At its top and bottom a furnace door turns on fixed steel pins of 11.88 mm diameter, and each needs a bearing, 120 a year in all. The seat in the door is a 1.5 mm cap with a 16.5 mm hole, then a reamed 16 mm bore from 1.5 to 18.5 mm below the door's end face. At the bottom the door's 180 N rests on a steel thrust washer, 24 mm outside and 13 mm inside, which lies 1.5 mm from the end face; at the top the hinge plate is 4 mm away. Pushed against its open stop, the door presses the lower pin sideways with 4.5 kN over about 14 mm of length, and as no earth wire runs to the door, the hinge must conduct.

This bearing carries a slow, occasional turn, a high side load and the door's earth connection. The last rules out plastic. Bronze CuSn12 runs well on steel and conducts. The side load gives 4,500 / (12 x 14) = 27 MPa, which it bears.

A flange 22 mm in diameter and 1.5 mm thick fills the gap to the thrust washer. It takes the door's weight at 180 / 214 = 0.8 MPa and keeps the bush from being pushed into the door. At the top the same flange leaves 2.5 mm to the hinge plate, so one form serves both ends.

The body is 14 mm long, of which 12.5 mm sit in the reamed bore. It is 16.05 mm in diameter for a press fit. Pressing may close the 12 mm bore by about 0.05 mm, which still leaves some 0.07 mm of play on the pin. Seat, flange and bore are turned in one chucking, so they run true. Chamfers of 0.5 mm lead bush and pin in.

CAD program (CadQuery, mm):

```python
"""Pivot bush."""

import cadquery as cq

EDGE = 0.5  # chamfer of turned pieces
PIN_D = 12
BUSH_D = 16
BUSH_L = 14
BUSH_FLANGE = 1.5
BOSS_D = 22
PRESS = 0.05

bush = (
    cq.Workplane("XY")
    .circle(BOSS_D / 2)
    .extrude(BUSH_FLANGE)
    .faces("<Z")
    .workplane()
    .circle((BUSH_D + PRESS) / 2)
    .extrude(BUSH_L)
    .faces(">Z")
    .workplane()
    .hole(PIN_D)
    .faces("<Z or >Z")
    .edges()
    .chamfer(EDGE)
)

result = bush
```
